A drone's plastic petrol tank rests in its hull on two equal supports, one near each end. Design the support.

1. Heights are from a datum under the keel, widths from the centre line, in mm.
2. The tank is 186 wide. Its flat bottom is at 174 and its top at 321; the lower corners have a radius of 60.
3. The hull is a full oval, free to 116.5 on each side at height 285. A thin tray, 1 thick, lines it up to height 196 and leaves it free down to 166.5 in the middle.
4. The tank with petrol weighs 6.5 kg. It sits nearer the rear support, so landing jolts of 4.7 g press about 190 N on that one.
5. The tank must not rattle or chafe, and it lifts out upward for service.
6. Above the supports, rail fittings begin at height 308 and must stay free. On each side three ribs of the rail reach down to 210, the first of them 3 mm behind the front support.
7. Petrol may drip on the part. The tray leads it to a drain between the two supports; the tank's neck lies behind the rear one. Two per aircraft, 80 a year.

The tank needs a soft bed that fits two different curves, so the cradle is cut by laser from 25 mm foam sheet. One flat profile does the whole job and needs no tool. The foam is closed-cell nylon 6 of 50 kg/m3. Petrol hardly affects nylon, while it swells polyethylene foam, and the closed cells don't soak up the drips as open ones would. Nylon is also free of chlorine and fluorine, unlike PVC, neoprene or PVDF, which give off hydrogen chloride or hydrogen fluoride under the laser. Its own fumes still need the cutter's extraction.

The outer edge follows the tray, to which it is bonded, and stays about 1 mm clear of the hull above it. The inner edge follows the tank but is cut 1 mm tighter all round, so the foam grips the tank and stops rattle. Under the middle of the tank 8.5 mm of foam remain, but 4.5 mm above the notch for spilt petrol, about 5.4 mm under the rounded corners some 50 mm from the centre line, and about 24 mm at each side.

The load is mild: 190 N over 25 x 174 mm, which leaves out the notch, is 0.04 MPa.

The cradle ends at height 300, clear of the fittings above. Its sides stand upright there, so nothing hooks over the tank and it can be lifted straight out.

With a plain outer edge the cradle would dam the tray: petrol spilt at the tank's neck would collect behind the rear cradle and couldn't reach the drain. So the profile has a notch 10 mm wide and 4 mm high in the middle of its outer edge, where the tray is lowest. It is kept free of glue.

CAD program (FreeCAD, mm):

```python
"""Tank cradle, cut by laser from closed-cell nylon foam."""

import math
import FreeCAD as App
import Part
from FreeCAD import Vector

SKIN = 1.4
GLUE = 0.1
LINER = SKIN + GLUE
STRIP_T = 1
# half width, bottom, top, widest line and fullness, constant from x = 620 to 960
FUSELAGE = (118, 164, 401, 285, 2.6)
SADDLE_Z = 338
PLY_THICK = 6
CRADLE_X, CRADLE_T, CRADLE_TOP, CRADLE_GRIP = (735, 935), 25, 300, 1
CRADLE_NOTCH = (10, 4)  # width and height of the way for spilt petrol along the tray
PAD_GAP = 11
TANK_Z = (174, SADDLE_Z - PLY_THICK - PAD_GAP)
TANK_W = 186
TANK_R = 60  # lower corners; the upper ones lie above the cradle


def spline(points, start, end):
    """A cubic curve through the points at parameters 0, 1, 2..., with the given end derivatives."""
    last = len(points) - 1
    poles = list(points)
    for _ in range(50):
        for k, p in enumerate(points):
            before = poles[k - 1] if k > 0 else poles[1] - start * 2
            after = poles[k + 1] if k < last else poles[k - 1] + end * 2
            poles[k] = (p * 6 - before - after) * 0.25
    poles = [points[0], points[0] + start * (1 / 3), *poles[1:-1], points[-1] - end * (1 / 3), points[-1]]
    curve = Part.BSplineCurve()
    curve.buildFromPolesMultsKnots(poles, [4] + [1] * (last - 1) + [4], [float(k) for k in range(last + 1)], False, 3)
    return curve


def arch(x, w, mid, high, n, count=12):
    """Half of a section, from side to side over its crown."""
    fine = []
    for k in range(181):
        t = k * math.pi / 180
        fine.append(Vector(x, w * math.copysign(abs(math.cos(t)) ** (2 / n), math.cos(t)),
                           mid + high * round(math.sin(t), 12) ** (2 / n)))
    run = [0]
    for a, b in zip(fine, fine[1:]):
        run.append(run[-1] + (b - a).Length)
    points = [fine[0]]
    for k in range(1, count):
        s = run[-1] * k / count
        i = max(j for j, r in enumerate(run) if r <= s)
        points.append(fine[i] + (fine[i + 1] - fine[i]) * ((s - run[i]) / (run[i + 1] - run[i])))
    points.append(fine[-1])
    way = Vector(0, 0, math.copysign(run[-1] / count, high))
    return spline(points, way, way * -1)


def inside_at(x, wall):
    """The fuselage's inner outline on a plane across."""
    w, low, high, mid, n = FUSELAGE
    w, low, high = w - wall, low + wall, high - wall
    upper = arch(x, w, mid, high - mid, n)
    right = upper.copy()
    right.segment(0, 6)
    left = upper.copy()
    left.segment(6, 12)
    outline = arch(x, w, mid, low - mid, n)
    outline.join(left)
    return Part.Face(Part.Wire([outline.toShape(), right.toShape()]))


def tank_room(x, inset):
    width = TANK_W - 2 * inset
    bottom = TANK_Z[0] + inset
    room = Part.makeBox(CRADLE_T, width, TANK_Z[1] - inset - bottom, Vector(x, -width / 2, bottom))
    edges = [e for e in room.Edges if e.BoundBox.XLength > 1 and e.CenterOfMass.z < bottom + 1]
    return room.makeFillet(TANK_R - inset, edges)


x = CRADLE_X[0]
cradle = inside_at(x, LINER + STRIP_T).extrude(Vector(CRADLE_T, 0, 0))
cradle = cradle.common(Part.makeBox(2000, 4000, 1000 + CRADLE_TOP, Vector(0, -2000, -1000)))
cradle = cradle.cut(tank_room(x, CRADLE_GRIP))
notch_top = FUSELAGE[1] + LINER + STRIP_T + CRADLE_NOTCH[1]
cradle = cradle.cut(Part.makeBox(2000, CRADLE_NOTCH[0], 1000 + notch_top, Vector(0, -CRADLE_NOTCH[0] / 2, -1000)))

result = cradle
Part.show(result)
```
